As an operator opens a transformer switch, this lever starts the contacts' rotor arm moving, and must push it with up to 650 N if the contacts have welded. Taking the rotor's axis as origin and looking from the contact end, the lever is fixed on an 18 mm hub at (−47, −47) that swings 13° clockwise. The arm is 22 wide with a 32 mm hub; it points to 253° when closed, overruns to 243° as it slams shut, and must be driven counter-clockwise to at least 270°. The arm lies 0.5 to 8.5 mm from a fixed plate, and the lever must stay within that depth. It works under oil; 2,000 a year.

The tip is a 5 mm radius at (−23, −9.5). Swung 13°, it carries the arm's flank to about 273°, pushing some 15 mm from the rotor's axis. At rest it still clears the arm's overrun at 243° by about 0.2 mm.

The lever is bent in plan, through a 7 mm radius at (−38, −22). A straight one, tapering from the same boss to the same tip, would cut into the arm at that overrun.

Laser-cut S235, 4 mm thick, is enough. At the bend the section is 14 × 4, with a modulus of 131 mm³, and 650 N acts at about 16 mm: roughly 80 MPa against 235. Four millimetres is half the arm's depth, so the tip bears fully on the flank. The boss, 27 mm across, has an 18.2 hole and is welded to the hub. Blackening keeps rust off until the oil goes in.

The part in build123d (millimetres):

```python
"""Kicker finger. It drives the toggle arm on, so that the handle can't reach its open stop unless the blades have broken free"""

import math
from build123d import *

FRAME_T = 4
POST_PITCH = 94
KICKER_AT = (-POST_PITCH / 2, -POST_PITCH / 2)
KICKER_HUB_D = 18
KICKER_BOSS_R = 13.5
KICKER_FINGER = (((-38, -22), 7), ((-23, -9.5), 5))
SIDES = (-1, 1)


def kicker_plate(*rounds):
    """A lever on the kicker's hub, with straight flanks from each round to the next."""
    rounds = [(Vector(centre), radius) for centre, radius in ((KICKER_AT, KICKER_BOSS_R), *rounds)]
    with BuildPart() as lever:
        with BuildSketch():
            for centre, radius in rounds:
                with Locations(centre):
                    Circle(radius)
            for (a, a_r), (b, b_r) in zip(rounds, rounds[1:]):
                splay = math.degrees(math.acos((a_r - b_r) / (b - a).length))
                right, left = ((b - a).normalized().rotate(Axis.Z, side * splay) for side in SIDES)
                Polygon(a + right * a_r, b + right * b_r, b + left * b_r, a + left * a_r, align=None)
            with Locations(KICKER_AT):
                Circle(KICKER_HUB_D / 2 + 0.1, mode=Mode.SUBTRACT)
        extrude(amount=FRAME_T)
    return lever.part


result = kicker_plate(*KICKER_FINGER)
```
